Design the front bumper of a 1.3 kg toy car that runs into furniture at up to 4.2 m/s, about 11 J, and must keep its hull whole. Measured from the front ends of two runners under the flat belly, each 2.4 mm wide, 4.4 deep and starting 10 mm from the centre line, there are two 2.0 mm pilot holes for 2.6 mm screws 12 mm behind and 5.5 mm to each side, and the hull's chin rises from 3 mm ahead at belly level to 8 mm ahead at 4 mm up, 10 mm ahead at 13 mm up and 14 mm ahead at 32 mm up. Slots 5.6 mm wide, centred 16 mm to each side, open the chin up to 7.6 mm above the belly, and two 4.9 mm screw heads stand under the belly 18.6 mm behind the runners' front ends, 6 mm to each side. Two headlamps, 20 mm to each side and 28 mm above the belly, have to stay visible; 30,000 a year, used indoors and on damp grass.

Nylon is chosen because it bends before it breaks. Two round bars, 4.4 mm thick, lie above and below the lamps, joined by two struts 12 mm each side of the centre.

The screws should not take the knock alone. A 2.8 mm plate under the belly therefore has shoulders that butt against the runners' front ends, and a tongue between the runners that takes the screws. Behind the lower bar, 2.2 mm webs follow the chin at 0.05 mm and lead the blow into it.

The top bar stands free on its struts, 3.8 x 4.6 mm in section. Each starts to yield at about 60 MPa x 13.4 mm³ / 17.5 mm = 46 N, so a hard hit bends the top bar back first. Against a wall it gives 9.3 mm before the lower bar strikes too, and takes up 2 x 46 N x 9.3 mm = 0.9 J, or 1.3 J if the struts yield right through. The other 10 J or so go through the lower bar, webs and shoulders into the hull, and no sum here shows that it stays whole. The first mouldings must therefore be driven into a wall at 4.2 m/s, head on and on one corner, before the series is released; if the chin cracks, the hull must be moulded in PC/ABS, which is tougher than its ABS and shrinks about as much, and be driven into the wall again. Ribs behind the webs have no room, as the steering servo stands less than 1 mm behind the chin on the right. It is moulded in one piece, with the parting stepping from bar to bar.

The model, in build123d:

```python
"""Bumper. The car's nose points to -x; the runners' front ends lie at x = -146, and the belly at z = 36.4."""

import math
from itertools import combinations
from build123d import *

WALL = 1.6
DRAFT = 1
FINE_DRAFT = 0.6  # ribs, bosses, bores
CORNER_R = WALL / 2
CLEAR_D = 2.9
BELLY_Y, BELLY_Z = 22, 36.4
NOSE_RIM = [(-160, 37.4, 68.5), (-118, 42.6, 76), (-88, 44.4, 76), (-1, 46.4, 76)]
HULL_BOW = [*NOSE_RIM, (-156.4, 29, 49), (-153.9, 24.1, 40), (-149, BELLY_Y, BELLY_Z), (-1, BELLY_Y, BELLY_Z)]
HEADLAMP_Z = (55, 67.6)
BUMPER_D = 4.4
BUMPER_BARS = [(-180.3, -176.5, 41, 71.5), (-171, -168.5, 37, 54)]  # x in the middle, x and y at the ends, z
BUMPER_STRUT_Y, BUMPER_STRUT_W, BUMPER_T = 12, 3.8, 2.8
BUMPER_SCREWS = [(-134, -5.5), (-134, 5.5)]
RUNNERS = [(-146, -82), (1, 152)]
RUNNER_Y = (10, 12.4)


def join(*solids):
    add(list(solids))


def cut(*solids):
    add(list(solids), mode=Mode.SUBTRACT)


def polygon(points):
    """A point's third value is the radius of its corner."""
    area = sum(a[0] * b[1] - a[1] * b[0] for a, b in zip(points, [*points[1:], points[0]]))
    face = Face(Wire.make_polygon([p[:2] for p in (points if area > 0 else points[::-1])]))
    for u, v, r in (p for p in points if len(p) == 3):
        face = face.fillet_2d(r, face.vertices().sort_by_distance((u, v))[:1])
    return face


def rect(u0, u1, v0, v1, r=0):
    face = polygon([(u0, v0), (u1, v0), (u1, v1), (u0, v1)])
    return face.fillet_2d(r, face.vertices()) if r else face


def prism(axis, outline, start, end, draft=FINE_DRAFT):
    """An outline, in (y, z), (x, z) or (x, y), drawn along that axis from start; it narrows toward end by the draft."""
    face = polygon(outline) if isinstance(outline, list) else outline
    length = abs(end - start)
    solid = Solid.extrude_taper(face, (0, 0, length), draft) if draft else Solid.extrude(face, (0, 0, length))
    plane, sign = {"x": (Plane.YZ, 1), "y": (Plane.XZ, -1), "z": (Plane.XY, 1)}[axis]
    return plane.offset(sign * start).location * (solid if sign * (end - start) > 0 else solid.mirror(Plane.XY))


def edges_at(shape, axis, level):
    return shape.edges().filter_by(lambda edge: all(abs(tuple(edge @ t)["xyz".index(axis)] - level) < 0.001 for t in (0, 0.4, 1)))


def rounded(solid, axis, level, r=CORNER_R):
    """With a radius on every edge that lies at this level of the axis."""
    return solid.fillet(r, edges_at(solid, axis, level))


def waisted(axis, outline, middle, half, draft=DRAFT):
    """A prism that is widest on its parting plane."""
    return prism(axis, outline, middle, middle + half, draft) + prism(axis, outline, middle, middle - half, draft)


def peg(axis, at, d, start, end, draft=FINE_DRAFT):
    """A round boss or core pin along an axis, of diameter d at start."""
    spot = {"x": (start, *at), "y": (at[0], start, at[1]), "z": (*at, start)}[axis]
    plane = Plane(spot, z_dir=Vector(*(float(axis == a) for a in "xyz")) * (end - start))
    length = abs(end - start)
    return Solid.make_cone(d / 2, d / 2 - length * math.tan(math.radians(draft)), length, plane) if draft else Solid.make_cylinder(d / 2, length, plane)


def bore(axis, at, d, start, end):
    return peg(axis, at, d, start, end, 0)


def block(x0, x1, y0, y1, z0, z1):
    return Solid.make_box(abs(x1 - x0), abs(y1 - y0), abs(z1 - z0), Plane((min(x0, x1), min(y0, y1), min(z0, z1))))


def ball(at, d):
    return Pos(at) * Rot(37, 53, 0) * Solid.make_sphere(d / 2)


def both_sides(*solids):
    return [*solids, *(s.mirror(Plane.XZ) for s in solids)]


def facet_planes(corners, whole=True):
    """Outward normal and distance of each facet of the convex block round these corners and their mirror images."""
    points = [*corners, *((x, -y, z) for x, y, z in corners if whole)]
    planes = {}
    for a, b, c in combinations(points, 3):
        u, v = [q - p for p, q in zip(a, b)], [q - p for p, q in zip(a, c)]
        n = (u[1] * v[2] - u[2] * v[1], u[2] * v[0] - u[0] * v[2], u[0] * v[1] - u[1] * v[0])
        if (size := math.hypot(*n)) > 1e-6:
            heights = [sum(k * (q - p) for k, p, q in zip(n, a, point)) / size for point in points]
            for sign in (1, -1):
                if max(sign * h for h in heights) < 1e-6:
                    normal = [sign * k / size for k in n]
                    planes[tuple(round(k, 5) for k in normal)] = Vector(normal), sum(k * p for k, p in zip(normal, a))
    return list(planes.values())


def looks(normal, ways):
    return any(normal.dot(Vector(way)) > (0.04 if way == DOWN else 0.88) for way in ways)


def faceted(corners, inset=0, open_to=(), whole=True):
    """A block trimmed facet by facet. With inset, the room inside its walls; facets that look toward open_to have no wall."""
    solid = block(-300, 300, -200, 200, -100, 300)
    for normal, distance in facet_planes(corners, whole):
        shift = -1 if looks(normal, open_to) else inset
        solid = solid.split(Plane(normal * (distance - shift), z_dir=normal), Keep.BOTTOM)
    return solid


DOWN = (0, 0, -1)
SIDES = LEFT, RIGHT = -1, 1


def bumper_strut():
    """Centre line (x, z) of the struts, from the top bar back under the chin."""
    return [(BUMPER_BARS[0][0], BUMPER_BARS[0][3]), (BUMPER_BARS[1][0], BUMPER_BARS[1][3]), (-153, BELLY_Z - BUMPER_T / 2)]


with BuildPart() as bumper:
    for middle, end, y, z in BUMPER_BARS:
        with BuildLine() as path:
            FilletPolyline((end, -y, z), (middle, 12 - y, z), (middle, y - 12, z), (end, y, z), radius=30)
        with BuildSketch(Plane(path.line @ 0, z_dir=path.line % 0)):
            Circle(BUMPER_D / 2)
        sweep(path=path.line)
        join(*(ball((end, s * y, z), BUMPER_D + 0.2) for s in SIDES))
    line = [Vector(x, BUMPER_STRUT_Y, z) for x, z in bumper_strut()]
    w, h = BUMPER_STRUT_W / 2, BUMPER_D / 2 + 0.1
    section = [(w, 0), (w - 0.06, h), (0.06 - w, h), (-w, 0), (0.06 - w, -h), (w - 0.06, -h)]
    join(*both_sides(*(Plane(a, x_dir=(0, 1, 0), z_dir=b - a).location * prism("z", section, 0, (b - a).length, 0) for a, b in zip(line, line[1:]))))
    web = prism("z", rect(line[1].X, -150, BUMPER_STRUT_Y - 1.1, BUMPER_STRUT_Y + 1.1), BELLY_Z, HEADLAMP_Z[0] - 2) & prism("y", [*bumper_strut()[1:], (-153, line[1].Z)], 0, 20, 0)
    join(*both_sides(web - faceted(HULL_BOW, -0.05)))  # webs lead a knock into the hull's chin
    plates = rect(-156.5, RUNNERS[0][0] - 0.1, -15.5, 15.5, 2), rect(-152, BUMPER_SCREWS[0][0] + 3.8, 0.15 - RUNNER_Y[0], RUNNER_Y[0] - 0.15, 2)
    shoulders, tongue = (waisted("z", plate, BELLY_Z - BUMPER_T / 2, BUMPER_T / 2, 3) for plate in plates)
    join(shoulders, rounded(tongue, "z", BELLY_Z))  # its shoulders bear on the runners, and its tongue lies between them
    cut(*(bore("z", at, CLEAR_D, BELLY_Z - 4, BELLY_Z) for at in BUMPER_SCREWS), block(-153, -140, -20, 20, BELLY_Z, 45), block(-160, -140, -20, 20, 25, BELLY_Z - BUMPER_T))

result = bumper.part
```
